The mains unit at the bottom of our electronics cabinet needs a removable top. Below it is an open steel tray 440 mm wide with inward lips 18 mm wide. Datum is the middle of the front panel's back, with y running backward.

The front panel rises above the tray at y = 0. The rear wall's top edge, level with the lips, lies from y = 520 to 522 mm. The lips have M4 threads at x = ±209, y = 90 and 430.

A 1 kVA transformer, 150 x 136 mm, stands at (-115, 400) and a mains filter at (95, 372); both give off heat. Breakers, relays and open terminals fill the front, back to about y = 320. The main breaker sits on the rear wall at x = 160; its bare studs reach forward to y = 461, the upper ones 35 mm below the lid. Cabinet fans draw air upward above the unit.

People work over it with M6 rack screws, and a dropped one must not fall in. Nothing is stored on top. Yearly need: 40.

Heat has to get out at the back of the unit while screws and fingers stay out everywhere. So the lid is solid over the front and slotted only at the back, above transformer and filter. One rear corner of the slots also lies over the main breaker's studs; there only the slots' 5 mm width keeps rack screws and fingers off them.

The field has 70 slots of 40 x 5 mm, 70 x 200 mm² = 140 cm², between y = 325 and 475 mm. A 5 mm slot stops the 6 mm shank of a dropped rack screw.

Seventy equal slots are quick work for a turret press with a stock tool, and 40 lids a year would not pay for a die. The 1.52 mm steel sheet is flat, because the tray's lips and rear wall already support three of its edges. It is powder-coated.

The lid measures 436 x 520 mm. It stays 2 mm inside each side of the tray, starts 1 mm behind the front panel and ends on the rear wall's edge. Four 4.5 mm holes match the M4 threads, so it lifts off for service.

The model, in build123d:

```python
"""Power lid; x and y from the middle of the front panel's back, z up from the top of the tray's lips."""

from build123d import *

SKIN = 1.52  # covers
CLEAR = {2: 2.4, 2.5: 2.9, 3: 3.4, 4: 4.5, 5: 5.5, 6: 7, 8: 9, 10: 11, 12: 14, 16: 18}  # clearance holes by thread
AIR_SLOT, AIR_PITCH = (40, 5), (50, 16)  # size and spacing of the air slots, in x and y
LID_SLOTS = (7, 10)
POWER_X = 220
POWER_D = 520
LID_SCREWS = [(x, y) for x in (-209, 209) for y in (90, 430)]
TRANSFORMER_AT = (-115, 400)
CUT = Mode.SUBTRACT
Z = Vector(0, 0, 1)


def grid(pitch, count, middle=(0, 0)):
    return [(middle[0] + (i - (count[0] - 1) / 2) * pitch[0], middle[1] + (j - (count[1] - 1) / 2) * pitch[1]) for i in range(count[0]) for j in range(count[1])]


def perforated(plane, outline, hole, points):
    """An outline with a field of like rectangular holes, as one face."""
    face = outline.face()
    return plane * Face(face.outer_wire(), [*face.inner_wires(), *(Pos(*point) * Wire.make_rect(*hole) for point in points)])


with BuildPart() as lid:
    with BuildSketch(mode=Mode.PRIVATE) as outline:
        with Locations((0, POWER_D / 2 + 1)):
            RectangleRounded(2 * POWER_X - 4, POWER_D, 2)
        with Locations(*LID_SCREWS):
            Circle(CLEAR[4] / 2, mode=CUT)
    extrude(perforated(Plane.XY, outline.sketch, AIR_SLOT, grid(AIR_PITCH, LID_SLOTS, (0, TRANSFORMER_AT[1]))), SKIN, dir=Z)

result = lid.part
```
